On a small servo motor's shaft sits the gear that starts the whole reduction. Heights are from the motor's front face. The shaft is 2 mm across, knurled to 2.04 mm from 1.3 to 3.1 mm, and ends at 3.3 mm. The brass wheel that it drives has 52 teeth of module 0.3 with a profile shift of -0.4; it stands 9.6 mm from the shaft's axis and spans 2.05 to 3.15 mm. Round the shaft there is a pocket 4.8 mm across, from the motor's nose at 1.0 mm to a roof at 3.5 mm. The motor turns at up to 18,000 rpm and gives 12.8 mN m when stalled, in grease. 5,000 are needed a year.

The centre distance settles the teeth: 2 x 9.6 / 0.3 - 52 = 12. So few would be undercut by the hob, so I shift the profile by +0.4, which also matches the wheel's -0.4 and keeps the centres. The tips come to 4.44 mm, 0.18 mm clear of the pocket all round.

At stall the teeth push with 12.8 / 1.8 = 7 N. Over the wheel's 1.1 mm, with a form factor of about 0.29, that is some 75 MPa at the root. Free-cutting brass carries it, and it turns and hobs quickly without hardening.

The pinion is 2.0 mm long, from 1.3 to 3.3 mm, so it covers the wheel at both faces and ends flush with the shaft. Its 2.0 mm bore presses over the knurl, with a 0.15 mm chamfer to start it. Between bore and tooth root 0.55 mm of brass remains.

The model, in build123d:

```python
"""Motor pinion; z = 0 is its lower face, 1.3 mm above the motor's front face."""

import math
from build123d import *

SIDES = (1, -1)
MOTOR_PINION = (0.3, 12, 0.4)
BACKLASH = {0.3: 0.02, 0.4: 0.008, 0.5: 0.008}  # off each tooth, by module; the first two meshes hardly count at the output
PRESS_LEAD = 0.15
MOTOR_PINION_H = 2.0
MOTOR_SHAFT = 2.0
UP = (Align.CENTER, Align.CENTER, Align.MIN)


def tan(degrees):
    return math.tan(math.radians(degrees))


def polar(r, degrees):
    return Vector(r, 0).rotate(Axis.Z, degrees)


def tip_d(gear):
    module, count, shift = gear
    return module * (count + 2 + 2 * shift)


def root_d(gear):
    return tip_d(gear) - 4.5 * gear[0]


def tooth_flank(gear, pressure=20):
    """Radius and half angle of an involute tooth, at the flank's foot, middle and tip."""
    module, count, shift = gear
    base = module * count / 2 * math.cos(math.radians(pressure))
    involute = lambda a: math.tan(a) - a
    half = (math.pi / 2 + 2 * shift * tan(pressure) - BACKLASH[module] / module) / count + involute(math.radians(pressure))
    foot, tip = max(base, root_d(gear) / 2 + 0.3 * module), tip_d(gear) / 2
    return [(r, math.degrees(half - involute(math.acos(base / r)))) for r in (foot, (foot + tip) / 2, tip)]


def teeth(gear):
    """A spur gear's outline, with a tooth on +x."""
    flank, root, step = tooth_flank(gear), root_d(gear) / 2, 360 / gear[1]
    (foot, foot_half), _, (tip, tip_half) = flank
    with BuildSketch() as outline:
        with BuildLine():
            for at in (k * step for k in range(gear[1])):
                for s in SIDES:
                    ThreePointArc(*(polar(r, at + s * half) for r, half in flank))
                ThreePointArc(polar(tip, at - tip_half), polar(tip, at), polar(tip, at + tip_half))
                ThreePointArc(polar(foot, at + foot_half), polar(root, at + step / 2), polar(foot, at + step - foot_half))
        make_face()
    return outline.sketch


def rounds(part, d):
    """The circular edges of that diameter, from the lowest up."""
    return part.edges().filter_by(GeomType.CIRCLE).filter_by(lambda e: abs(2 * e.radius - d) < 1e-4).sort_by(Axis.Z)


with BuildPart() as pinion:
    extrude(teeth(MOTOR_PINION), MOTOR_PINION_H, dir=(0, 0, 1))
    Cylinder(MOTOR_SHAFT / 2, MOTOR_PINION_H, align=UP, mode=Mode.SUBTRACT)
    chamfer(rounds(pinion, MOTOR_SHAFT)[0], PRESS_LEAD)

result = pinion.part
```
